Three small solenoid valves switch vacuum and air for a pick-up turret. One block is to carry them, filter the vacuum supply and do without hoses between them. Datum: the frame's flat, y = 0 at its middle, z = 0 at the lower screws.

- Frame: M4 threads at (y, z) = (-17, 0), (17, 0) and (-17, 40.5).
- Valves: 10 wide, 27 long, facing away from the frame, at y -10.5, 0 and 10.5 and centred at z 18. Each has its outlet in the middle, supply ports 7 above and below, and M2 screws 11.5 above and below.
- First valve: vacuum above, air below. Second: air only. Third: vacuum only.
- Vacuum -70 kPa, air 30 kPa; M5 hose fittings.
- Filter: foam tube 15 x 12, 10.5 long, changed from above through an M18 x 1.5 plug with a 12 mm thread and a 1.5 mm seal.
- Turning pins sweep past 76 above the datum.
- 120 a year.

Straight drilled ways can replace every hose between valves and filter, so the block is milled from solid 6061-T6 and drilled in a jig.

It is 24 thick and 44 wide. Two galleries cross it 19 from the frame, one level with the valves' upper ports and one with the lower. Short holes from the valve face reach only the gallery that a valve needs; unused ports stay blind. The three outlets turn down, 9.5 from the frame, to M5 threads in the underside.

The M18 bowl needs more depth than 24, so the block grows a round boss of 12.5 radius above the valves. It starts 1 mm over them and leaves 3.5 of wall round the thread. The plug squeezes the foam tube by 1 mm onto the bowl's floor, which seals its ends. The supply enters outside the tube, and a hole inside it leads down to the vacuum gallery, so all air must cross the foam, provided that the vacuum gallery's own M5 mouth in the block's side is shut. An M5 x 5 set screw, glued in, does that.

The top stands at 57.5, well under the pins.

The model, in build123d:

```python
"""Valve block.

x = 0 is the frame's flat, and the block lies on its -x side. z = 0 is the block's underside, 6.5 below the lower screws.
The constants for heights count from 41 below the underside, so the lower screws have 47.5 there.
"""

import math
from build123d import *

PITCH = {2: 0.4, 2.5: 0.45, 3: 0.5, 4: 0.7, 5: 0.8, 6: 1, 12: 1.5, 16: 1.5, 18: 1.5}
CLEARANCE = {2: 2.4, 2.5: 2.9, 3: 3.4, 4: 4.5, 5: 5.5, 6: 6.6}
POINT = 0.3  # height of a drill's point over its diameter
PASSAGE = 3.2
BLOCK_T, BLOCK_W, BLOCK_Z, BLOCK_TOP = 24, 44, 41, 105
BOWL, BOWL_R, BOWL_Z, BOWL_FLOOR = (-22.5, 3), 12.5, 80, 85
PLUG_D = 18
PLUG_L = 12
BLOCK_SCREWS = [(-17, 47.5), (17, 47.5), (-17, 88)]
VALVE_Y, VALVE_MID, VALVE_PORTS, VALVE_SCREWS = (-10.5, 0, 10.5), 65.5, 7, 11.5
GALLERY_X, OUTLET_X, INLET, DOWNCOMER_Y = -19, -9.5, (-17.5, 89.7), 5.25
VALVE_PORT_D = 2.5
VACUUM, AIR = 1, -1  # the gallery above and the one below the valves' outlets
FEEDS = [(VACUUM, AIR), (AIR,), (VACUUM,)]  # what the first, second and third valves are drilled to; their other ports are blind
CUT = Mode.SUBTRACT
X, Y, Z = Vector(1, 0, 0), Vector(0, 1, 0), Vector(0, 0, 1)


def facing(way, *points):
    """Places on a face that looks along way."""
    return [Location(Plane(origin=point, z_dir=way)) for point in points]


def half_section(points):
    with BuildSketch(Plane.XZ) as section:
        with BuildLine():
            Polyline(*points, close=True)
        make_face()
    return section.sketch


def corners_at(sketch, *points):
    return [min(sketch.vertices(), key=lambda v: math.hypot(v.X - x, v.Y - y)) for x, y in points]


def cutter(kind, *wall):
    """A round hole that goes down from z = 0; wall: its (diameter, depth) corners."""
    with BuildPart() as hole:
        revolve(half_section([(0, 0), *((d / 2, -depth) for d, depth in wall), *([(0, -wall[-1][1])] if wall[-1][0] else [])]), Axis.Z)
    hole.part.label, hole.part.wall = kind, wall
    return hole.part


def drilled(d, depth):
    return cutter("drilled", (d, 0), (d, depth), (0, depth + POINT * d))


def through(d, depth):
    return cutter("through", (d, 0), (d, depth))


def tapped(d, depth, core_depth=None):
    core, end = d - PITCH[d], core_depth or depth + 2 * PITCH[d]
    return cutter("tapped", (d, 0), (d, depth), (core, depth), (core, end), (0, end + POINT * core))


def sink(hole, places):
    """Cuts that hole at each place of the part being built."""
    with Locations(*places):
        add(hole, mode=CUT)


top, face, side = BLOCK_TOP - BLOCK_Z, -BLOCK_T, BLOCK_W / 2
mid, core = VALVE_MID - BLOCK_Z, PLUG_D - PITCH[PLUG_D]
with BuildPart() as block:
    Box(BLOCK_T, BLOCK_W, BOWL_Z - BLOCK_Z, align=(Align.MAX, Align.CENTER, Align.MIN))
    with BuildSketch(Plane.XY.offset(BOWL_Z - BLOCK_Z)) as plan:
        Rectangle(BLOCK_T, BLOCK_W, align=(Align.MAX, Align.CENTER))
        with Locations(BOWL):
            Circle(BOWL_R)
        fillet(corners_at(plan, (face, BOWL[1] + BOWL_R), (face, BOWL[1] - BOWL_R)), 3.2)
    extrude(amount=BLOCK_TOP - BOWL_Z)
    sink(cutter("tapped flat", (PLUG_D, 0), (PLUG_D, PLUG_L + 1), (core, PLUG_L + 1), (core, BLOCK_TOP - BOWL_FLOOR)), [(*BOWL, top)])  # the filter's bowl
    sink(drilled(PASSAGE, BOWL_FLOOR - VALVE_MID - VALVE_PORTS), [(GALLERY_X, DOWNCOMER_Y, BOWL_FLOOR - BLOCK_Z)])
    sink(tapped(5, 5, side - BOWL[1] - 3), facing(Y, (INLET[0], side, INLET[1] - BLOCK_Z)))
    sink(tapped(5, 5, side - VALVE_Y[0] + 1), facing(Y, *((GALLERY_X, side, mid + s * VALVE_PORTS) for s in (VACUUM, AIR))))
    sink(tapped(5, 5, mid + 1), facing(-Z, *((OUTLET_X, y, 0) for y in VALVE_Y)))
    sink(drilled(VALVE_PORT_D, GALLERY_X - face), facing(-X, *((face, y, mid + s * VALVE_PORTS) for y, feeds in zip(VALVE_Y, FEEDS) for s in feeds)))
    sink(drilled(VALVE_PORT_D, OUTLET_X - face), facing(-X, *((face, y, mid) for y in VALVE_Y)))
    sink(tapped(2, 4.6), facing(-X, *((face, y, mid + s * VALVE_SCREWS) for y in VALVE_Y for s in (1, -1))))
    sink(through(CLEARANCE[4], BLOCK_T), facing(-X, *((face, y, z - BLOCK_Z) for y, z in BLOCK_SCREWS)))

result = block.part
```
